Air at up to 10 bar has to push a steel rack along a 32 mm bore of hard anodised aluminium, honed and polished. This part stands between air and rack, one at each end.

Datum is the rack's flat end, 18 mm wide, reaching from 9.5 mm below the bore's axis to 12 mm above it. Force is 804 N, speed up to 0.53 m/s, travel 28.2 mm. The rack's teeth also push it sideways, and that must not reach the seal. At full travel there are 15.6 mm between the rack's end and the next fixed part.

The seal is a bought lip seal, 32 × 24 × 5.5 mm, lips toward the air. The bore is greased on the rack's side. Expect 5 to 60 °C, and 3,000 pieces a year.

Nothing fastens the piston to the rack. Air holds it there, so the rack can shift sideways without tilting it. A plain round part is enough, turned from acetal rod, which slides well on an anodised bore. Both lands, the groove and the rack's face come from one chucking and stay square.

The rack's end bears on 18 × 21.5 mm, so the pressure is 804 / 387 = 2.1 MPa, low for acetal.

The diameter is 31.7 mm. From 20 to 60 °C acetal outgrows the aluminium bore by about 0.11 mm, which leaves 0.19 mm of the 0.3 mm play.

Length is 14 mm, 1.6 mm less than the room: a 5 mm land at the rack, a 6 mm groove cut to 24 mm diameter for the seal, and a 3 mm land on the air side. The rims have 0.4 mm chamfers.

The model, in build123d:

```python
"""Piston. The face at z = 0 bears on the rack."""

from build123d import *

LEAD_IN = 0.4
BORE_D = 32
PISTON_D, PISTON_L, PISTON_LAND = 31.7, 14, 5  # acetal gains 0.17 on the bore at 82 C
CUP_BORE = 24
CUP_GROOVE_W = 6
UP = (Align.CENTER, Align.CENTER, Align.MIN)

with BuildPart() as piston:
    Cylinder(PISTON_D / 2, PISTON_L, align=UP)
    chamfer(piston.edges().filter_by(GeomType.CIRCLE), LEAD_IN)
    with BuildSketch(Plane.XY.offset(PISTON_LAND)):
        Circle(BORE_D / 2)
        Circle(CUP_BORE / 2, mode=Mode.SUBTRACT)
    extrude(amount=CUP_GROOVE_W, mode=Mode.SUBTRACT)

result = piston.part
```
